This is the working surface of a perforated welding table. Datum: the middle of the working face, x lengthwise.

- Face 2,000 x 1,000 mm, flat within 0.5 mm once the table is welded together.
- Bores for 28 mm tooling on a 100 mm grid that starts 50 mm from the edges, plus one in the middle of each square.
- Fitters set stops by eye, so 100 mm lines must show through the middle bores.
- Walls 15.88 mm thick stand flush under the edges. 8 x 16 mm dowels, half in the wall, place them at x ±900, y ±492.06 and at x ±992.06, y ±400.
- Ribs support it at x ±225 and ±625, and at y ±125.
- 39,200 N spread over the face.
- The only machine with enough travel takes light cuts.
- 60 a year.

Welding to the walls and ribs will pull the plate, so anything precise has to come afterwards. I laser cut S355 plate 15.88 mm thick, weld it into the table, and then mill face, bores, lines and edges in one set-up. Facing to 15 mm removes 0.88 mm, which a light machine can do.

The widest strip between a rib and a wall is 359 mm. Under 0.0196 N/mm² it bends with 316 N mm per mm of width, about 12 MPa between the bores, so 15 mm is ample.

The 371 bores are chamfered to 29 mm on the working face. The lines are vees 0.4 mm deep. The dowels press into blind 7.97 mm holes from below, 9 mm deep plus the drill's point. That leaves 3.2 mm of steel under the lines, so the working face stays closed.

The part in CadQuery (millimetres):

```python
"""Table top."""

import cadquery as cq

T16 = 15.88
DRILL_POINT = 0.3  # of a drill's diameter
PIN = 8  # ISO 2338 m6 dowels
PIN_SEAT = PIN - 0.03
TABLE_W = 1000
TABLE_L = 2000
TOP_T = 15
GRID, GRID_HOLE = 100, 28  # finished to +0.05
GRID_SINK = 29  # the holes are chamfered on the working face only
LINE_DEEP = 0.4  # the engraved 100 mm grid, a vee of 90 degrees
WALL_PIN_IN = 100
WALL_PIN_DEEP = 9


def along(count):
    """Places one grid step apart, about the middle."""
    return [(k - (count - 1) / 2) * GRID for k in range(count)]


def grid_rows(length, width):
    """The rows of the diagonal grid, as (x of each hole, y): full rows and the shorter ones between them."""
    columns, rows = round(length / GRID), round(width / GRID)
    return sorted([(along(columns), y) for y in along(rows)] + [(along(columns - 1), y) for y in along(rows - 1)], key=lambda row: row[1])


def grid_holes(length, width):
    return [(x, y) for xs, y in grid_rows(length, width) for x in xs]


LINES_X, LINES_Y = along(TABLE_L // GRID - 1), along(TABLE_W // GRID - 1)


def wall_pins(side):
    return [end * (side / 2 - WALL_PIN_IN) for end in (-1, 1)]


WALL_PINS = [(x, end * (TABLE_W - T16) / 2) for end in (-1, 1) for x in wall_pins(TABLE_L)] + [(end * (TABLE_L - T16) / 2, y) for end in (-1, 1) for y in wall_pins(TABLE_W)]


def pin_hole(diameter, depth):
    """A blind hole for a dowel along +z, with the drill's point."""
    return (
        cq.Workplane("XZ")
        .polyline([(0, 0), (diameter / 2, 0), (diameter / 2, depth), (0, depth + DRILL_POINT * diameter)])
        .close()
        .revolve(360, (0, 0, 0), (0, 1, 0))
    )


blind = pin_hole(PIN_SEAT, WALL_PIN_DEEP).val()
top = cq.Workplane("XY").rect(TABLE_L, TABLE_W).extrude(-TOP_T)
top = top.cut(
    cq.Workplane("XY", origin=(0, 0, -TOP_T))
    .pushPoints(WALL_PINS)
    .eachpoint(lambda loc: blind.moved(loc), True)
)
for plane, lines, reach in (("XZ", LINES_X, TABLE_W), ("YZ", LINES_Y, TABLE_L)):
    top = top.cut(
        cq.Workplane(plane)
        .pushPoints([(at, 0) for at in lines])
        .polygon(4, 2 * LINE_DEEP)
        .extrude(reach, both=True)
    )
top = top.pushPoints(grid_holes(TABLE_L, TABLE_W)).cskHole(GRID_HOLE, GRID_SINK, 90)

result = top
```
